- Roof of a hexacopter's body: keeps showers out and ties six arm roots together.
- Datum: body centre, y to the rear, mm.
- Walls underneath, outer faces: x ±176, y ±132, and four slanted faces 135 from the centre, facing 60° and 120° either way. A foam gasket lies on them.
- Posts tapped M3: (±170, ±50.8), (±106.1, ±87.7), (0, 126). A tenth post, at (0, -126) under the sensor stand's air outlet, takes no screw from above and only props the roof.
- Arm blocks at 0, 60, 120, 180, 240 and 300°, each with four M3 threads, ±14 across. They lie at radius 169.5 and 147.5 on the 0° and 180° arms, 128.5 and 106.5 on the others.
- Hood on top: M3 from below at (±23, ±44). A 38 x 38 controller tower rises through the centre.
- Sensor stand on top: M3 screws from above at (±21, -71) and (±21, -113).
- Panel socket with a 10 mm body at (58, -20).
- Each arm pulls or pushes with up to 287 N in the plate's plane.
- 30 a year.

The arms set the load, and it lies in the plane, so a flat sheet is enough. I take 2 mm phenolic laminate. Four screws share 287 N, so each M3 hole bears 287 / 4 / (3 x 2) = 12 MPa.

Routing cuts the outline and every hole from a flat sheet, and a changed hole pattern costs no tool. The outline is an octagon of 354 x 266 mm with 3 mm corners. It stands 1 mm outside the walls, so the gasket is covered all round.

A 46 x 60 mm hatch lets the controller tower through, with 4 mm to spare at its sides. Screw holes are 3.2 mm. The stand's screws come from above, where no one can hold a nut once the roof is on, so those four holes are 4.2 mm and take press-in nuts. The panel socket gets a 10.2 mm hole.

The model, in build123d:

```python
"""Top plate."""

import math
from build123d import *

def sin(angle):
    return math.sin(math.radians(angle))


def cos(angle):
    return math.cos(math.radians(angle))


def four(x, y):
    return [(x, y), (-x, y), (-x, -y), (x, -y)]


def on_arm(angle, radial, across):
    return (radial * cos(angle) - across * sin(angle), radial * sin(angle) + across * cos(angle))


M3_CLEAR = 3.2
PRESS_NUT_HOLE = 4.2
ARM_ANGLES = (300, 0, 60, 120, 180, 240)
PLATE = 2
HALF_X, HALF_Y, SLANT, PLATE_CORNER = 177, 133, 136, 3
FACES = [HALF_X if angle % 180 == 0 else SLANT for angle in ARM_ANGLES]
POST_INSET = 7
POST_ACROSS = 48
POSTS = [*four(HALF_X - POST_INSET, (SLANT - POST_INSET - (HALF_X - POST_INSET) * cos(60)) / sin(60)),
         *four(*on_arm(60, SLANT - POST_INSET, -POST_ACROSS)), (0, HALF_Y - POST_INSET), (0, POST_INSET - HALF_Y)]
ROOF_POSTS = POSTS[:-1]  # the front post, last in the list, stands under the sensor stand's air outlet and only props the roof
BLOCK_SCREWS = [(across, back) for back in (7.5, 29.5) for across in (-14, 14)]
HOOD_SCREWS, HATCH = four(23, 44), (46, 60, 6)
M8_HOLE = 10.2
POD_SOCKET_AT = (58, -20)
SENSOR_Y = -88
STAND_SHIFT = -4
STAND_SCREWS = [(x, y + STAND_SHIFT) for x, y in four(21, 21)]
CUT = Mode.SUBTRACT


def octagon(inset=0):
    x, y, slant = HALF_X - inset, HALF_Y - inset, SLANT - inset
    side, end = (slant - x * cos(60)) / sin(60), (slant - y * sin(60)) / cos(60)
    with BuildSketch() as sketch:
        Polygon((x, -side), (x, side), (end, y), (-end, y), (-x, side), (-x, -side), (-end, -y), (end, -y), align=None)
        fillet(sketch.vertices(), PLATE_CORNER)
    return sketch.sketch


def block_screw_places():
    return [on_arm(angle, face - back, across) for angle, face in zip(ARM_ANGLES, FACES) for across, back in BLOCK_SCREWS]


with BuildPart() as plate:
    with BuildSketch():
        add(octagon())
        RectangleRounded(*HATCH, mode=CUT)  # the flight controller reaches up into the hood
    extrude(amount=PLATE)
    with Locations(ROOF_POSTS + block_screw_places() + HOOD_SCREWS):
        Hole(M3_CLEAR / 2)
    with Locations([(x, SENSOR_Y + y) for x, y in STAND_SCREWS]):
        Hole(PRESS_NUT_HOLE / 2)
    with Locations(POD_SOCKET_AT):
        Hole(M8_HOLE / 2)

result = plate.part
```
